This is the top of a 10 t transfer cart: people step on it, and it stiffens the welded frame below. Thirty a year.

Datum: cart centre, x across. The body is 2,200 x 4,500 mm with 150 mm corner chamfers; stay inside it. Two beams lie under the deck at x ±515. Cross webs, 8 mm thick, lie at y ±525, ±825, ±1,115, ±1,335, ±1,600 and ±1,900.

Loose covers, flush with the deck, are 2,000 x 460 mm at y ±1,830 and 2,000 x 300 mm at y ±675. At y ±1,225, cylinders with 120 mm square flanges drop in from above at x ±370. Their heads are 204 mm long in y. Guide forks reach down at x ±220, 90 mm wide in x. Lowered, a lifting frame 234 mm wide in y rests here with up to 51 kN. M24 lifting threads lie below at x ±615, y ±854.

One 10 mm S355 plate, 2,194 x 4,494 mm, covers the frame and ties beams and webs together. It stays 3 mm inside the body's sides and ends, so its edge does not stand proud. Laser cutting makes every opening in one pass.

The cover openings are 1 mm larger all round than the covers.

Each lift needs two windows, from x = 160 to 435 and 210 mm long in y. They pass the cylinder's flange, which reaches x = 430, and clear its head by 3 mm at each end. They also end just inside the webs, whose near faces are 212 mm apart. The lowered frame, 234 mm wide, therefore stands on deck that has a web directly beneath it, and the 51 kN does not bend the plate.

The corners of the windows and of the cover openings have 15 mm radii, since the frame flexes and sharp corners can start cracks. The covers' designer is asked for 14 mm corners instead of 2 mm, which keeps the 1 mm gap; with 2 mm, a cover would overlap the deck by 4 mm at each corner and not drop in. Four 30 mm holes give access to the M24 threads.

CAD program (OpenSCAD, mm):

```openscad
// Deck.

$fn = 96;

LENGTH = 4500;
WIDTH = 2200;
CORNER = 150;
END = LENGTH / 2;
SIDE = WIDTH / 2;
DECK_T = 10;
DECK_INSET = 3;
SEAM = 1;
DRIVE_Y = 1750;
CASTOR_Y = 675;
LIFT_Y = 1225;
BEAM = 150;
BEAM_X = 515;
MEMBER_T = 8;
STATION_HALF = 150;
HATCH_L = 2000;
END_HATCH_W = 460;
BOSS_W = 50;
BOSS_THREAD = 24;
LIFT_WINDOW = [160, 435, 210];
OPENING_R = 15;  // the covers' corners must be smaller by SEAM

END_HATCH_Y = DRIVE_Y - STATION_HALF + END_HATCH_W / 2;
HATCHES = [[END_HATCH_Y, END_HATCH_W], [CASTOR_Y, 2 * STATION_HALF]];

module grid(dx, dy) {
    for (i = [-1, 1], j = [-1, 1])
        translate([i * dx / 2, j * dy / 2])
            children();
}

module rounded_rectangle(l, w, r) {
    offset(r = r)
        square([l - 2 * r, w - 2 * r], center = true);
}

module outline() {
    x = SIDE - DECK_INSET;
    y = END - DECK_INSET;
    polygon([
        [x - CORNER, -y], [x, CORNER - y], [x, y - CORNER], [x - CORNER, y],
        [CORNER - x, y], [-x, y - CORNER], [-x, CORNER - y], [CORNER - x, -y]
    ]);
}

linear_extrude(DECK_T)
    difference() {
        outline();

        for (hatch = HATCHES, s = [-1, 1])
            translate([0, s * hatch[0]])
                rounded_rectangle(HATCH_L + 2 * SEAM, hatch[1] + 2 * SEAM, OPENING_R);

        grid(LIFT_WINDOW[0] + LIFT_WINDOW[1], 2 * LIFT_Y)
            rounded_rectangle(LIFT_WINDOW[1] - LIFT_WINDOW[0], LIFT_WINDOW[2], OPENING_R);

        grid(2 * BEAM_X + BEAM + BOSS_W, 2 * (CASTOR_Y + STATION_HALF) + MEMBER_T + BOSS_W)
            circle(d = BOSS_THREAD + 6);
    }
```
